Pushed onto a servo's 4.95 mm, 25-tooth spline, 3 mm high and tapped M2, this part drives a 40-tooth wheel of module 0.8 and 20° at 24.8 mm centres with up to 0.44 N·m, and also works a latch pawl. Heights count from the servo's face: the pawl's tail lies at 0.1 to 2.1 mm, the wheel at 2.3 to 5.0 mm and a fixed plate at 5.3 mm. The tail, rounded to 1.5 mm, must be held with its centre 8.9 mm from the axis until about 55° before the end of closing, then let in, and lie at 5.6 mm throughout the last 11°. Seen from the plate, the part turns 307° anticlockwise from a timing position, in which one recognisable gap faces the wheel, to the end of closing, where the tail stands 122° clockwise of the line to the wheel. Forty are needed a year.

The centres give 22 teeth, 19.2 mm over the tips and 2.7 mm wide. At 0.44 N·m the tooth force is 0.44 / 0.0088 = 50 N, about 70 MPa at the root, which brass bears. Brass also turns, hobs and broaches cleanly, which suits a fine spline in a small batch.

Gear and cam are one piece, so their timing cannot slip. The cam lies under the teeth, 2.1 mm thick. Taking 1.5 mm off the tail's two distances gives its rim of 7.4 mm radius and its hollow of 4.1 mm. The hollow's flanks start 35° apart, because the tail's round end meets a flank before its centre does: 11° from the middle it still clears by about 0.05 mm. The corners have 1.1 mm radii for the cutter.

The hollow sits 69° clockwise of the timing gap, which a 1.5 mm hole marks. The spline is 2.8 mm deep and ends blind, on a flat floor where the servo's spline seats. A groove at the floor, 5.2 mm in diameter and 0.5 mm wide, gives a rotary broach room for its chips: without it the teeth would stop short and the pinion would sit high, with only 0.3 mm to the fixed plate. The 2.3 mm of teeth that remain bear the torque at about 14 MPa. A countersunk M2 screw holds the pinion and stays flush below the fixed plate.

The part in CadQuery (millimetres):

```python
"""Pinion. Sits on the servo's spline. Under its teeth is the cam, whose one hollow lets the pawl drop.

z = 0 is the cam's underside, 0.2 above the servo's face. CAM_Z, GEAR_Z and SERVO_BASE count from a zero 11.2 below that face.
"""

import math
import cadquery as cq

M2_CLEAR = 2.2
SHUT = 143
MODULE, WHEEL_TEETH, PINION_TEETH, BACKLASH = 0.8, 40, 22, 0.1
RATIO = WHEEL_TEETH / PINION_TEETH
MESH_ANGLE = -98
GEAR_Z = 13.5
GEAR_T = 2.7
PINION_SINK = 4.5
CUTTER_R = 1.1
SERVO = (23, 12, 27.5)
SERVO_BASE = -16.3
SPLINE_D = 4.95
SPLINE_ROOT = 4.5
SPLINE_TEETH = 25
SPLINE_L = 3
GROOVE_D, GROOVE_W = 5.2, 0.5   # at the spline's floor: room for the broach's chips
CAM_Z, CAM_R = 11.4, 7.4
CAM_LOW = 4.1                   # the hollow's floor: a dwell that keeps the pawl down over the last 11 degrees of closing
CAM_RAMP = [(CAM_LOW, 19), (5.8, 37), (CAM_R, 55)]      # radius and angle
CAM_FALL = [(CAM_R, 320), (CAM_LOW, 344)]
OVERRUN = 25                    # the wheel turns on by this past SHUT, to the end of closing
TIMING = -1
MARK_D = 1.5
PINION_MARK_R = 5.6
PAWL_R = 21
PAWL_ANGLE = -44
TAIL_L = 19.7
TAIL_ANGLE = 223.6


def polar(r, angle, about=(0, 0)):
    return (about[0] + r * math.cos(math.radians(angle)), about[1] + r * math.sin(math.radians(angle)))


SERVO_AT = polar(MODULE * (WHEEL_TEETH + PINION_TEETH) / 2, MESH_ANGLE)
PAWL_AT = polar(PAWL_R, PAWL_ANGLE)
FOLLOWER = polar(TAIL_L, TAIL_ANGLE, PAWL_AT)
CAM_LATCHED = math.degrees(math.atan2(FOLLOWER[1] - SERVO_AT[1], FOLLOWER[0] - SERVO_AT[0]))
SERVO_TOP = SERVO_BASE + SERVO[2]
CAM_T = GEAR_Z - CAM_Z
SPLINE_DEEP = SERVO_TOP + SPLINE_L - CAM_Z


def pinion_angle(elbow):
    """A gap of the pinion faces a tooth of the wheel."""
    return MESH_ANGLE + 180 + (MESH_ANGLE + elbow) * RATIO + 180 / PINION_TEETH


CAM_PHASE = (CAM_LATCHED - pinion_angle(SHUT + OVERRUN)) % 360     # the hollow meets the pawl's tail at the end of the overrun
PINION_MARK = polar(PINION_MARK_R, MESH_ANGLE + 180 - pinion_angle(TIMING))


def gear_outline(teeth, z):
    """Involute teeth of 20 degrees, one of them on +x."""
    pitch = MODULE * teeth / 2
    base, root, tip = pitch * math.cos(math.radians(20)), pitch - 1.25 * MODULE, pitch + MODULE
    involute = lambda r: math.tan(a := math.acos(min(base / r, 1))) - a
    half = lambda r: math.degrees((math.pi * MODULE / 2 - BACKLASH) / (2 * pitch) + involute(pitch) - involute(r))
    outline = cq.Workplane("XY", origin=(0, 0, z)).moveTo(*polar(root, -half(root)))
    for k in range(teeth):
        middle = 360 * k / teeth
        outline = (
            outline
            .threePointArc(polar(pitch, middle - half(pitch)), polar(tip, middle - half(tip)))
            .lineTo(*polar(tip, middle + half(tip)))
            .threePointArc(polar(pitch, middle + half(pitch)), polar(root, middle + half(root)))
            .lineTo(*polar(root, middle + 360 / teeth - half(root)))
        )
    return outline.close()


def spline_points():
    return [polar((SPLINE_ROOT if k % 2 else SPLINE_D) / 2, 180 * k / SPLINE_TEETH) for k in range(2 * SPLINE_TEETH)]


ramp, fall = [[polar(r, angle + CAM_PHASE) for r, angle in flank] for flank in (CAM_RAMP, CAM_FALL)]
cam = (
    cq.Workplane("XY")
    .moveTo(*ramp[0])
    .threePointArc(ramp[1], ramp[2])
    .threePointArc(polar(CAM_R, CAM_PHASE + 180), fall[0])
    .lineTo(*fall[1])
    .threePointArc(polar(CAM_LOW, CAM_PHASE), ramp[0])
    .close()
    .extrude(CAM_T)
    # the two corners of the hollow's floor
    .edges("|Z")
    .filter(lambda e: math.hypot(e.Center().x, e.Center().y) < (CAM_LOW + CAM_R) / 2)
    .fillet(CUTTER_R)
)
gear = gear_outline(PINION_TEETH, CAM_T).extrude(GEAR_T)
spline = cq.Workplane("XY").polyline(spline_points()).close().extrude(SPLINE_DEEP)
groove = cq.Workplane("XY", origin=(0, 0, SPLINE_DEEP - GROOVE_W)).circle(GROOVE_D / 2).extrude(GROOVE_W)

pinion = (
    cam.union(gear)
    .cut(spline)
    .cut(groove)
    .faces(">Z")
    .workplane(origin=(0, 0, 0))
    .cskHole(M2_CLEAR, PINION_SINK, 90)
    .pushPoints([PINION_MARK])
    .hole(MARK_D)
)

result = pinion
```
